A hanging arch rolls on two guide rails. On each side one saddle sits on two rail blocks and holds the arch's carriage plate, which hangs beside the rail.

Across, measured from the arch's middle; along, from the saddle's middle:
- blocks: centred at 260 mm across and ±125 mm along, 48 mm wide and 84 mm long. Each has four M6 threads, 8 mm deep, on a 35 mm square.
- carriage plate: 20 mm thick, centred at 315 mm across, its top level with the blocks' tops. It has M10 threads at ±80 mm along, 18 mm deep.
- fixed hangers: nothing may come nearer the middle than 213 mm, or rise more than 29 mm above the blocks, heads included.
- load: 1.5 kN a saddle.
- 80 a year.

Blocks and carriage plate end at one level, so a flat plate joins them and its faces need no machining. It is laser cut from S235, 110 x 420 mm, and spans from 225 to 335 mm across. The 6.6 mm holes are little over a third of the plate's thickness, too small to laser cleanly, so they are drilled.

The hangers above set the thickness. With 18 mm of plate and a 6.4 mm bolt head I reach 24.4 mm and pass under them by 4.6 mm. A 25 mm plate would hit. The same 18 mm suits the screws: an M6 x 25 goes 7 mm into the blocks' 8 mm threads.

The carriage plate hangs 55 mm to one side of the blocks, so 1.5 kN makes 83 N m. Over the plate's length that is about 4 MPa, and the saddle stays flat on its blocks.

Eight 6.6 mm holes and two of 11 mm leave some play for lining up the welded arch.

The part in FreeCAD (millimetres):

```python
"""Saddle, about its own middle, 280 mm across from the arch's; x points outward, y along the rail, and z = 0 lies on the blocks."""

import FreeCAD as App
import Part
from FreeCAD import Vector

CLEAR = {5: 5.5, 6: 6.6, 8: 9, 10: 11, 12: 14, 16: 18, 20: 22}
WAY_U = 260
BLOCK_SCREWS = (35, 35)
BLOCKS_V = (-125, 125)
SADDLE = (110, 420, 18)
SADDLE_U = 280
CARRIAGE_U = 315
CARRIAGE_BOLTS = 160


def grid(pitch, z=0, centre=(0, 0)):
    """The corners of a rectangle, or two points where one pitch is 0."""
    xs, ys = ([c - p / 2, c + p / 2] if p else [c] for p, c in zip(pitch, centre))
    return [Vector(x, y, z) for x in xs for y in ys]


def slab(plate, corner):
    l, w, t = plate
    box = Part.makeBox(l, w, t, Vector(-l / 2, -w / 2, 0))
    upright = [e for e in box.Edges if e.BoundBox.ZLength > t / 2]
    return box.makeFillet(corner, upright)


def drill(shape, d, depth, points):
    return shape.cut([Part.makeCylinder(d / 2, depth, point) for point in points])


saddle = slab(SADDLE, 15)
for v in BLOCKS_V:
    saddle = drill(saddle, CLEAR[6], SADDLE[2], grid(BLOCK_SCREWS, 0, (WAY_U - SADDLE_U, v)))
saddle = drill(saddle, CLEAR[10], SADDLE[2], grid((0, CARRIAGE_BOLTS), 0, (CARRIAGE_U - SADDLE_U, 0)))

result = saddle
Part.show(result)
```
